Inside a 25.4 mm tube this piston turns air pressure into thrust, in both directions, at up to 500 mm/s. It sits on a 6.35 mm stud between two brass plugs, each 11.1 mm across, which clamp its end faces with 1.2 kN, and no air may creep along the stud. It carries two U-cups, 19.05 mm inside and 3.2 mm high, a split acetal wear ring 22.2 mm inside, 25.35 mm outside and 3.1 mm wide, and a 6 x 1.5 mm O-ring. The tube's end spigots are 122 mm apart, travel is 101.6 mm, and at least 1 mm must stay free at each end. Pressure peaks at 25 bar on one side against 10 on the other; 1,000 a year.

The seals decide the length. Two 4 mm cup grooves and a 3.2 mm ring groove, with 1.5 mm walls outside and 1.6 mm between, add up to 17.4 mm. That leaves (122 - 101.6 - 17.4) / 2 = 1.5 mm at each end.

The cups sit back to back, each facing its own pressure, with the wear ring between them. At 25.1 mm the piston is 0.15 mm clear of the tube all round. The ring stands 0.125 mm proud of it, so acetal touches the tube and aluminium doesn't.

It is turned from 6061-T6 to keep the moving mass low. Outside, grooves and the 6.4 mm bore are cut in one chucking, which keeps the ring true to the stud.

The O-ring lies in a recess 8.75 mm wide and 2.1 mm deep at one end of the bore. The 11.1 mm plug covers it. Chamfers of 0.6 mm lead the piston into the tube.

CAD program (CadQuery, mm):

```python
"""Piston."""

import cadquery as cq

QUARTER_UNF_D = 6.35
EDGE = 0.3  # broken edges
LEAD = 0.6  # lead-in on the ends of carriers, pistons and threads
BORE = 25.4
PISTON_D, PISTON_L, PISTON_LAND = 25.1, 17.4, 1.5
PISTON_BORE = 6.4  # of piston and sleeve, on the rod's stud
CUP_GROOVE_W = 4
PISTON_CUP_ID = 19.05
WEAR_RING_ID = 22.2
WEAR_GROOVE_W = 3.2
PISTON_RING_CORD = 1.5
SQUEEZED, GROOVE_WIDTH = 0.8, 1.4  # an O-ring's groove, in cords
PISTON_GROOVES = [(PISTON_LAND, CUP_GROOVE_W, PISTON_CUP_ID), ((PISTON_L - WEAR_GROOVE_W) / 2, WEAR_GROOVE_W, WEAR_RING_ID),
                  (PISTON_L - PISTON_LAND - CUP_GROOVE_W, CUP_GROOVE_W, PISTON_CUP_ID)]  # lower wall, width, root diameter
PISTON_RING_SEAT_D = QUARTER_UNF_D + 2 * SQUEEZED * PISTON_RING_CORD
PISTON_RING_SEAT_H = GROOVE_WIDTH * PISTON_RING_CORD


def groove(z, width, root_d, outer_d):
    """A square groove round the z axis, from z upward."""
    return cq.Workplane("XY", origin=(0, 0, z)).circle(outer_d / 2).circle(root_d / 2).extrude(width)


piston = cq.Workplane("XY").circle(PISTON_D / 2).extrude(PISTON_L).edges("%CIRCLE").chamfer(LEAD)
for z, width, root_d in PISTON_GROOVES:
    piston = piston.cut(groove(z, width, root_d, BORE))

piston = (
    piston.faces("<Z").workplane(origin=(0, 0, 0))
    .cboreHole(PISTON_BORE, PISTON_RING_SEAT_D, PISTON_RING_SEAT_H)
    .faces("<Z").edges(cq.selectors.RadiusNthSelector(0)).chamfer(EDGE)
)

result = piston
```
